The turning half of a camera head's pan joint. Lengths run back from the fork's rear face; x is left, y down from the pan axis.

- Fork: 72 mm bore, 2.3 deep; face O-ring at radius 37.6; eight M2.5 threads at radius 40.5, at 25 and 55 degrees either side of vertical, top and bottom.
- Bearings 47 mm outside, 9 wide, at 23.3 and 36.5. Behind them a seal carrier presses into a 47 mm bore and stops at 52.2.
- A drive stands on a floor at 23: M3 at (-27.2, 9.5) and (-9.5, 27.2), 3 mm dowels at (-26.9, 2.1) and (-2.1, 26.9). Board posts, M3: (-24, -15), (24, -15), (9, 27). Both need a clear radius of 34.
- A fixed shroud surrounds it: radius 42.5 from 10 to 43, then 29.5.
- Load: 1,500 N forward. Water at 1 bar.
- 300 yearly.

The seats must run true to the pilot, so the hub is turned from 6061-T6, then drilled and notched on the mill.

One 47 mm bore line takes both bearings and the seal carrier. A 4.2 mm land between the bearings, 1.5 mm high, passes the forward pull to the front one: 1,500 N on 213 mm² is 7 MPa.

The front is a cup of radius 34.5 with a 3 mm wall, which houses drive and board. Its floor is 10 mm thick, enough for blind threads 6.8 mm deep, so no hole opens a way for water. The tail steps down to radius 27 and passes the shroud with 2.5 mm to spare.

The 2 mm pilot centres the fork. The ring, radius 43, covers the O-ring, and its screws lie outside that seal, in notches 3 mm deep. Each takes 188 N of the pull. The outside is bright plated, with the fits masked.

The part in build123d (millimetres):

```python
"""Pan hub. z runs back, and the fork's rear face lies at z = 103; x is left, y down."""

from math import atan2, cos, degrees, hypot, radians, sin
from build123d import *

PITCH = {2: 0.4, 2.5: 0.45, 3: 0.5, 4: 0.7, 5: 0.8, 6: 1.0, 8: 1.25}
CLEAR = {2: 2.4, 2.5: 2.9, 3: 3.4, 4: 4.5, 5: 5.5}
PLAY = 0.04  # comes off the diameter of every spigot
GRIP = 0.02  # comes off the diameter of a seat that a bearing or pin is pressed into
EDGE = 0.3
LEAD = 0.5
FORK_END = 103
ROOM_R = 34.5
PAN_PILOT_D = 72
PAN_PILOT_L = 2
PAN_SCREW_R = 40.5
PAN_SCREWS = [(sx * PAN_SCREW_R * sin(radians(a)), sz * PAN_SCREW_R * cos(radians(a))) for a in (25, 55) for sx in (-1, 1) for sz in (-1, 1)]
HEAD_POSTS = [(-24, 15), (24, 15), (9, -27)]
PAN_RING_R, PAN_RING_U, PAN_SEAT_U, PAN_NOTCH = 43, 111.5, 108.5, 5
PAN_BEARING = (30, 47, 9)
PAN_BEARING_U = (126.3, 139.5)
PAN_SEAT_R, PAN_FLOOR_U, PAN_HUB_END = (PAN_BEARING[1] - GRIP) / 2, 126, 155.2
PAN_BEARING_END = [u + PAN_BEARING[2] for u in PAN_BEARING_U]
PAN_HUB = [(ROOM_R, FORK_END - PAN_PILOT_L), ((PAN_PILOT_D - PLAY) / 2, FORK_END - PAN_PILOT_L, EDGE), ((PAN_PILOT_D - PLAY) / 2, FORK_END),
           (PAN_RING_R, FORK_END, LEAD), (PAN_RING_R, PAN_RING_U, LEAD), (37.5, PAN_RING_U), (37.5, 136, 1), (27, 136), (27, PAN_HUB_END, LEAD),
           (PAN_SEAT_R, PAN_HUB_END, LEAD), (PAN_SEAT_R, PAN_BEARING_U[1]), (22, PAN_BEARING_U[1]), (22, PAN_BEARING_END[0]), (PAN_SEAT_R, PAN_BEARING_END[0]),
           (PAN_SEAT_R, PAN_FLOOR_U, EDGE), (ROOM_R, PAN_FLOOR_U)]
PAN_MOTOR_ANGLE = 135
PAN_LEGS, PAN_PINS = ([(x, way * y) for way in (-1, 1)] for x, y in ((26, 12.5), (20.5, 17.5)))
PAN_LEG_TAP = 6.8
PAN_PIN_DEEP = 6
DOWN = (Align.CENTER, Align.CENTER, Align.MAX)


def corners(section):
    """The section's points, with its chamfers worked out."""
    points = []
    for before, here, after in zip(section[-1:] + section, section, section[1:] + section[:1]):
        if len(here) == 2:
            points.append(here)
            continue
        for other in (before, after):
            step = here[2] / hypot(other[0] - here[0], other[1] - here[1])
            points.append((here[0] + (other[0] - here[0]) * step, here[1] + (other[1] - here[1]) * step))
    return points


def outline(points, plane=Plane.XY):
    with BuildSketch(plane) as sketch:
        with BuildLine():
            Polyline(*corners(points), close=True)
        make_face()
    return sketch.sketch


def half(section):
    return outline(section, Plane.XZ)


def hole(d, depth):
    Cylinder(d / 2, depth, align=DOWN, mode=Mode.SUBTRACT)


def drill_depth(size, depth):
    return round(depth + 1.5 * PITCH[size] + 0.05, 2)


def tapped(size, depth):
    """A blind metric thread below each location, with its tapping hole."""
    hole(size, depth)
    hole(size - PITCH[size], drill_depth(size, depth))


def at_pan_motor(points):
    turn = radians(PAN_MOTOR_ANGLE)
    return [(x * cos(turn) - y * sin(turn), x * sin(turn) + y * cos(turn)) for x, y in points]


with BuildPart() as part:
    revolve(half(PAN_HUB), Axis.Z)
    with Locations([(x, y, PAN_RING_U) for x, y in PAN_SCREWS]):
        hole(CLEAR[2.5], PAN_RING_U - FORK_END)
    with BuildSketch(Plane.XY.offset(PAN_SEAT_U)):
        for x, y in PAN_SCREWS:
            with Locations(Rot(0, 0, degrees(atan2(y, x))) * Pos(PAN_SCREW_R + PAN_NOTCH / 2, 0)):
                SlotCenterToCenter(PAN_NOTCH, PAN_NOTCH)
    extrude(amount=PAN_RING_U - PAN_SEAT_U, mode=Mode.SUBTRACT)
    with Locations([Pos(x, y, PAN_FLOOR_U) * Rot(180, 0, 0) for x, y in at_pan_motor(PAN_LEGS) + [(x, -z) for x, z in HEAD_POSTS]]):
        tapped(3, PAN_LEG_TAP)
    with Locations([Pos(x, y, PAN_FLOOR_U) * Rot(180, 0, 0) for x, y in at_pan_motor(PAN_PINS)]):
        hole(3 - GRIP, PAN_PIN_DEEP)
        hole(2.8, PAN_PIN_DEEP + 1)

result = part.part
```
